Closes the rear of a robot's base and carries its electrical connections.

- Datum: the middle of the panel, x to the side, y down, in mm.
- The base has six M5 threads at x = ±67, y = −80, 0 and 80. Its opening spans x ±56, y −77 to 81.
- Outside: a 24 B connector housing, flange 43 x 140, body 34 x 104 through the panel, four M4 screws on 32 x 130.
- Outside: a battery case, flange 64 x 86, body 58 x 58 reaching 51 inward, four M5 screws on 50 x 74.
- Inside: a circuit board of 60 x 66 on M3 standoffs, 52 x 58 apart.
- One M5 earth screw.
- Unplugging pulls with about 200 N.
- The inside can't be reached once the panel is on.
- Indoor use; 1,500 a year.

Nothing behind the panel can be held with a spanner, so every unit screws into the panel itself. That sets the thickness: 5 mm gives an M5 screw six turns of thread and an M4 seven, without nuts or inserts. Plain DC01 steel is cheap, laser-cuts cleanly and earths well.

The plate is 150 x 180 mm with 8 mm corners and six 5.5 mm holes for the base's screws. The connector sits at x = −32, y = −8 in a 36 x 108 window. The battery case is at x = 26, y = 40 in a 59 mm square one. This leaves 4.5 mm between their flanges, and the battery's body clears the base's opening by 1 mm. The board goes behind the free area above the battery, at x = 22, y = −36.

The threads are tapped in a jig after cutting. The panel is then tumbled and powder coated. Powder clogs threads and insulates, so all 13 threads are plugged first. On the inner face, a spot 14 mm across is masked round the earth screw's hole and one of 8 mm round each standoff's, so that both seat on bare steel.

CAD program (OpenSCAD, mm):

```openscad
// Connector panel.

$fn = 96;

clearance_5 = 5.5;  // clearance hole for an M5 screw

panel_size = [150, 180];
panel_thick = 5;
corners = [[1, 1], [-1, 1], [-1, -1], [1, -1]];
panel_screws = [for (y = [-67, 67], z = [-80, 0, 80]) [y, z]];

// on the panel, whose second axis points down
connector_at = [-32, -8];
battery_at = [26, 40];
board_at = [22, -36];
connector_screws = [for (c = corners) connector_at + [16 * c[0], 65 * c[1]]];  // size 24 B bulkhead housing
battery_screws = [for (c = corners) battery_at + [25 * c[0], 37 * c[1]]];
board_screws = [for (c = corners) board_at + [26 * c[0], 29 * c[1]]];
panel_earth_at = [-32, 72];

// A centred rectangle with rounded corners.
module outline(size, radius) {
    offset(r = radius)
        square([size[0] - 2 * radius, size[1] - 2 * radius], center = true);
}

module holes(d, places) {
    for (p = places)
        translate(p) circle(d = d);
}

module panel_blank() {
    difference() {
        outline(panel_size, 8);
        translate(connector_at) outline([36, 108], 3);
        translate(battery_at) outline([59, 59], 8);
        holes(clearance_5, panel_screws);
    }
}

linear_extrude(height = panel_thick)
    difference() {
        panel_blank();
        // threads, at their full diameter
        holes(4, connector_screws);
        holes(5, battery_screws);
        holes(3, board_screws);
        holes(5, [panel_earth_at]);
    }
```
